This shell carries a 32 A, 400 V five-pole outlet on a power distribution board's wall. Sizes in mm; z outward from the wall, y up from the axis.
- Wall: 56 opening; four M4 screws with 8 heads over 8 x 1 nylon sealing rings, on a 60 square, driven from the front. Foam gasket, squeezed from 3 to 2.
- Contacts: 30.3 circle, 72° apart, one at six o'clock. Their 10.5 shanks end at z -22; 12 collars rest at z 5. M4 clamping screws at z -16 face outward.
- Insert: 78.2 brim, notched round the screws and, 2.2 wide, for a key at twelve o'clock; face at z 54.5; screwed on the axis at z 51.2.
- Lid: seals on the mouth at z 55; 3 pin at y 50, z 33; opens 100°.
- Lid and plug rings: lugs turn 26° clockwise from 3 and 9 o'clock, bearing at z 48.
- Pull 275 N at most; 0.9 m of water; -20 to +75 °C.
- 12,000 yearly.

One injection moulding in flame-retardant PA6 joins wall, contacts, lid and plug; 12,000 a year pay for the mould.

- **Flange:** 5 mm thick, with a 2 mm recess for the gasket. Bosses 6.3 mm across carry the screws' force past the foam. 
- **Barrel:** 83 mm across at the mouth. The screws stand 42.4 mm from the axis, almost on its outside, so four flutes let their heads pass.
- **Lip:** the 2.2 mm wall is bevelled to a 1 mm land, which presses into the lid's seal with little force.
- **Contacts:** partitions stand between them. Behind the floor each has its own tube, with a 5 mm slot that gives access to the M4 clamping screw and keeps the contact from turning.
- **Bayonet:** two ramps of 1 in 8 draw the ring in; stops at their deep ends limit its turn.
- **Hinge:** 2.92 mm holes grip the 3 mm pin, and a rib stops the lid at 100°.

CAD program (build123d, mm):

```python
"""Housing 32A 5P."""

from dataclasses import dataclass
from math import cos, hypot, radians, sin, tan
from build123d import *

GASKET_SEAT = 2
SEAL_SEAT = 1.7
DRAFT = 0.5
SLOPE = tan(radians(DRAFT))
PLAY = 0.2  # a side, between mouldings
FLANGE_T, FLANGE_R, FLANGE_RIM, FLANGE_SWELL = 5, 6, 1.2, 1.2  # the rim round the gasket
GASKET_STOP = {4: 6.3, 5: 9, 6: 10}
BARREL_WALL, BARREL_LIP = 2.2, 1.2  # the lip is bevelled to a narrow land for the seal
CARRIER_WALL, CARRIER_FACE, CARRIER_SUNK, CARRIER_KEY = 2, 3.3, 0.5, (2, 1.2)
PARTITION = 1.2
POST_WALL = 1.4
PILOT_D = 2.3
PILOT_L = 12
PILOT_WELL = (7, 32)  # room for the 6 mm pilot pin of a 63 A plug (IEC 60309-2)
TUBE_WALL, TUBE_OVER, TUBE_PLAY = 1.8, 2, 0.1  # tubes round the terminals
SHROUD_PLAY = 0.4
INSERT_PLAY = 0.8
LUG_T = 3
LUG_UNDER = 7
RAMP_OUT, RAMP_TOP, RAMP_RUN, RAMP_SLOPE, RAMP_STOP = 3, 4, (9, 7), 1 / 8, 2  # an outlet's right-hand ramps (IEC 60309-2) run so far before and past the locked lug's middle
LID_T = 2.5
LID_OPEN = 100
HINGE_OUT = 8.5
HINGE_BACK = 22
HINGE_W = 37
HINGE_EAR = 3
HINGE_EAR_R = 4
HEEL, HEEL_RIB = 6.5, 2
PIN_D = 3
PIN_GRIP = 0.08


@dataclass(frozen=True)
class Contact:
    """Sizes that go with a rated current."""
    amps: int
    pin: float
    length: float
    terminal: float
    collar: float
    bore: float
    tail: float
    screw: int
    screw_l: int
    screws_at: tuple
    section: float

    @property
    def bore_l(self):
        return self.screws_at[-1] + self.screw / 2 + 5

    def pin_d(self, earth):
        return self.pin + 2 * earth


@dataclass(frozen=True)
class Connector:
    """One size of outlet or inlet; shroud and pin circle to IEC 60309-2."""
    contact: Contact
    poles: int
    shroud: float
    shroud_in: float
    circle: float
    flange: tuple
    holes: tuple
    screw: int
    barrel: float
    mouth: float
    boss: float
    cutout: float
    post: float = 7
    post_at: float = 0
    turn: float = 26
    pilot_well: bool = False

    @property
    def name(self):
        return f"{self.contact.amps}A {self.poles}P"

    @property
    def angles(self):
        """Earth at six o'clock, then the phases and neutral, clockwise."""
        return [-90 - k * 360 / self.poles for k in range(self.poles)]

    @property
    def pins(self):
        return [polar(self.circle / 2, a) for a in self.angles]

    @property
    def posts(self):
        """Screws that close the connector: one between each two contacts, or one in the middle."""
        return [polar(self.post_at, a + 180) for a in self.angles] if self.post_at else [(0, 0)]

    @property
    def fixings(self):
        return [(i * self.holes[0] / 2, j * self.holes[1] / 2) for i in (-1, 1) for j in (-1, 1)]

    @property
    def hinge(self):
        return self.barrel + HINGE_OUT, self.mouth - HINGE_BACK

    @property
    def face(self):
        return self.mouth - CARRIER_SUNK

    @property
    def screw_seat(self):
        """The carrier's screws lie flush in its face, or in the floor of the pilot pin's well."""
        return self.face - PILOT_WELL[1] * self.pilot_well

    @property
    def groove(self):
        """Inner and outer radius of the groove for the plug's shroud, at its floor."""
        return self.shroud_in / 2 - INSERT_PLAY, self.shroud / 2 + SHROUD_PLAY

    @property
    def plate(self):
        """Underside and top of the shut lid's plate."""
        return self.mouth + SEAL_SEAT, self.mouth + SEAL_SEAT + LID_T


A32 = Contact(32, pin=6, length=45, terminal=10.5, collar=12, bore=4.5, tail=22, screw=4, screw_l=5, screws_at=(6,), section=6)
A125 = Contact(125, pin=10, length=71, terminal=18, collar=20, bore=9.5, tail=25, screw=8, screw_l=8, screws_at=(6.5, 16), section=35)
CEE32_5 = Connector(A32, 5, 63.4, 55.6, 30.3, flange=(75, 75), holes=(60, 60), screw=4, barrel=41.5, mouth=55, boss=61, cutout=56)
INLET = Connector(A125, 5, 81.5, 72.5, 42.5, flange=(134, 134), holes=(104, 104), screw=6, barrel=50, mouth=35, boss=0, cutout=80, post=6.5, post_at=32)
INLET_FLANGE_R = 12
CLEAR = {2.9: 3.2, 4: 4.5, 5: 5.5, 6: 6.6}


def polar(r, angle):
    return r * cos(radians(angle)), r * sin(radians(angle))


def outline(plane, *points):
    """A closed outline of straight lines on a plane."""
    with BuildSketch(plane) as sketch:
        with BuildLine():
            Polyline(*points, close=True)
        make_face()
    return sketch.sketch


def level(z):
    return Plane.XY.offset(z)


def edges_at(part, axis, value):
    """The edges that lie wholly in one plane across the axis."""
    return [e for e in part.edges() if all(abs((e @ t).dot(axis.direction) - value) < 1e-3 for t in (0, 0.3, 1))]


UP = (Align.CENTER, Align.CENTER, Align.MIN)


def flute_r(c):
    """Radius of the flutes that let a flange screw's head pass the barrel."""
    return c.screw + 0.4


def is_fluted(c):
    return hypot(*c.holes) / 2 - flute_r(c) < c.barrel


def barrel_form(c, wall):
    """The barrel's outside, or with wall its inside; the flutes stand in from either."""
    high = c.mouth - FLANGE_T
    lean = high * SLOPE * (-1 if wall else 1)
    with BuildPart() as form:
        with Locations((0, 0, FLANGE_T)):
            Cone(c.barrel - wall + lean, c.barrel - wall, high, align=UP)
            if is_fluted(c):
                with Locations(*c.fixings):
                    Cone(flute_r(c) + wall + (abs(lean) - lean), flute_r(c) + wall + abs(lean), high, align=UP, mode=Mode.SUBTRACT)
    return form.part


def flange_outline(c, inset, z=0):
    """The square flange; it swells round a barrel that is wider than it."""
    with BuildSketch(level(z)) as sketch:
        RectangleRounded(c.flange[0] - 2 * inset, c.flange[1] - 2 * inset, (INLET_FLANGE_R if c is INLET else FLANGE_R) - inset)
        if c.barrel + FLANGE_SWELL > c.flange[0] / 2:
            Circle(c.barrel + FLANGE_SWELL - inset)
    return sketch.sketch


def flange_form(c, inset, high):
    with BuildPart() as form:
        extrude(flange_outline(c, inset), high)
        draft(form.faces().filter_by(Plane.XY, reverse=True), Plane.XY, 1)
    return form.part


def peg(d, tip, root):
    """A round boss or cored hole along z: d across at the height tip, and wider by the draft toward the height root."""
    with BuildPart() as part:
        revolve(outline(Plane.XZ, (0, root), (d / 2 + abs(tip - root) * SLOPE, root), (d / 2, tip), (0, tip)), Axis.Z)
    return part.part


def web(profile, thick, *places):
    """Webs of that side profile at the places along x; the draft thins them toward +y."""
    box = profile.bounding_box()
    with BuildPart() as part:
        extrude(profile, HINGE_W, both=True)
        with BuildSketch():
            with Locations(*[(x, box.min.Y) for x in places]):
                Trapezoid(thick, box.size.Y + 1, 90 - DRAFT, align=(Align.CENTER, Align.MIN))
        extrude(amount=box.max.Z + 1, mode=Mode.INTERSECT)
    return part.part


def hinge_ears(c):
    """Two ears for the lid's pin, and between them the rib that stops the lid's heel."""
    hy, hz = c.hinge
    reach = hy + 1 - (c.barrel**2 - (HINGE_W / 2) ** 2) ** 0.5
    with BuildSketch(Plane.YZ) as cheek:
        with BuildLine():
            eye = CenterArc(c.hinge, HINGE_EAR_R, -45, 134)
            low = PolarLine(eye @ 0, reach * 2**0.5 + HINGE_EAR_R, 225)
            high = PolarLine(eye @ 1, reach, 179)
            Line(low @ 1, high @ 1)
        make_face()
        with Locations(c.hinge):
            Circle((PIN_D - PIN_GRIP) / 2, mode=Mode.SUBTRACT)
    heel, root = Vector(c.hinge) + polar(HEEL, -LID_OPEN), c.barrel - 1
    rib = outline(Plane.YZ, (root, heel.Y - 14), (heel.X, heel.Y - 1.5), (heel.X, heel.Y + 1), (root, heel.Y + 1.5))
    with BuildPart() as part:
        add(web(cheek.sketch, HINGE_EAR, (HINGE_EAR - HINGE_W) / 2, (HINGE_W - HINGE_EAR) / 2))
        add(web(rib, HEEL_RIB, 0))
    return part.part


def terminal_tubes(c, root):
    """A tube round each terminal, from the underside of the floor."""
    t = c.contact
    with BuildPart() as part:
        with Locations(*c.pins):
            add(peg(t.terminal + 2 * (TUBE_PLAY + TUBE_WALL), -t.tail - TUBE_OVER, root))
    return part.part


def terminal_rooms(c, floor):
    """The tubes' bores, and the slots in which the clamping screws keep the contacts from turning."""
    t = c.contact
    end = -t.tail - TUBE_OVER
    with BuildPart() as part:
        with Locations(*c.pins):
            add(peg(t.terminal + 2 * TUBE_PLAY, floor, end))
        with BuildSketch(level(end)):
            with PolarLocations(c.circle / 2 + t.terminal / 2, c.poles, -90):
                Rectangle(4 * TUBE_WALL, t.screw + 1)
        extrude(amount=TUBE_OVER + t.screws_at[-1] + (t.screw + 1) / 2, taper=DRAFT)
    return part.part


def ramp_face(c, along):
    """A point of the face on which ramp and lug bear, that far from the locked lug's middle toward the ramp's entry."""
    return along, c.mouth - LUG_UNDER + along * RAMP_SLOPE


def bayonet_ramp(c):
    """A ramp at +x that draws in the ring of a plug or of the lid, and the stop at its deep end."""
    entry, end = ramp_face(c, RAMP_RUN[0]), ramp_face(c, -RAMP_RUN[1])
    top, back, foot = c.mouth - RAMP_TOP, end[0] - RAMP_STOP, end[1] - LUG_T
    with BuildPart() as part:
        extrude(outline(Plane.YZ.offset(c.barrel / 2), (entry[0], top), entry, end, (end[0], foot), (back, foot), (back, top)), c.barrel, dir=(1, 0, 0))
        Cylinder(c.barrel + RAMP_OUT, top, align=UP, mode=Mode.INTERSECT)
    return part.part


def pilot_tube(c, play=0):
    """The outside of the pilot pin's well, under the carrier's face."""
    return peg(PILOT_WELL[0] + 2 * (CARRIER_WALL + play), c.screw_seat - CARRIER_FACE, c.face - CARRIER_FACE)


c = CEE32_5

deck, post_top = c.face - CARRIER_FACE, c.screw_seat - CARRIER_FACE
reach = c.post_at or c.groove[0] - CARRIER_WALL - PLAY
with BuildPart() as part:
    add(flange_form(c, 0, FLANGE_T))
    add(flange_form(c, FLANGE_RIM, GASKET_SEAT), mode=Mode.SUBTRACT)
    add(barrel_form(c, 0))
    chamfer(edges_at(part, Axis.Z, c.mouth), BARREL_LIP)
    add(hinge_ears(c))
    with PolarLocations(0, 2, -c.turn):
        add(bayonet_ramp(c))
    add(barrel_form(c, BARREL_WALL), mode=Mode.SUBTRACT)
    # A key at twelve o'clock; it sets the carrier (the brief's insert) with its keyway for the plug at six
    with BuildSketch(level(FLANGE_T)):
        lean = 2 * (c.face - FLANGE_T) * SLOPE
        with Locations((0, c.barrel - BARREL_WALL)):
            Rectangle(CARRIER_KEY[0] + lean, 2 * CARRIER_KEY[1] + lean)
    extrude(amount=c.face - FLANGE_T, taper=DRAFT)
    # Partitions between the contacts, and hollow posts for the carrier's screws
    with BuildSketch(level(FLANGE_T)):
        with PolarLocations(reach / 2, c.poles, 90):
            Rectangle(reach, PARTITION + 2 * (deck - FLANGE_T) * SLOPE)
    extrude(amount=deck - FLANGE_T, taper=DRAFT)
    if c.pilot_well:
        add(pilot_tube(c, PLAY), mode=Mode.SUBTRACT)
    with Locations(*c.posts):
        add(peg(c.post, post_top, FLANGE_T))
        add(peg(c.post - 2 * POST_WALL, post_top - PILOT_L, 0), mode=Mode.SUBTRACT)
        add(peg(PILOT_D - PILOT_L * SLOPE, post_top - PILOT_L, post_top), mode=Mode.SUBTRACT)
    add(terminal_tubes(c, GASKET_SEAT))
    add(terminal_rooms(c, FLANGE_T), mode=Mode.SUBTRACT)
    with Locations(*c.fixings):
        add(peg(GASKET_STOP[c.screw], 0, GASKET_SEAT))
        Cylinder(CLEAR[c.screw] / 2, FLANGE_T, align=UP, mode=Mode.SUBTRACT)

result = part.part
```
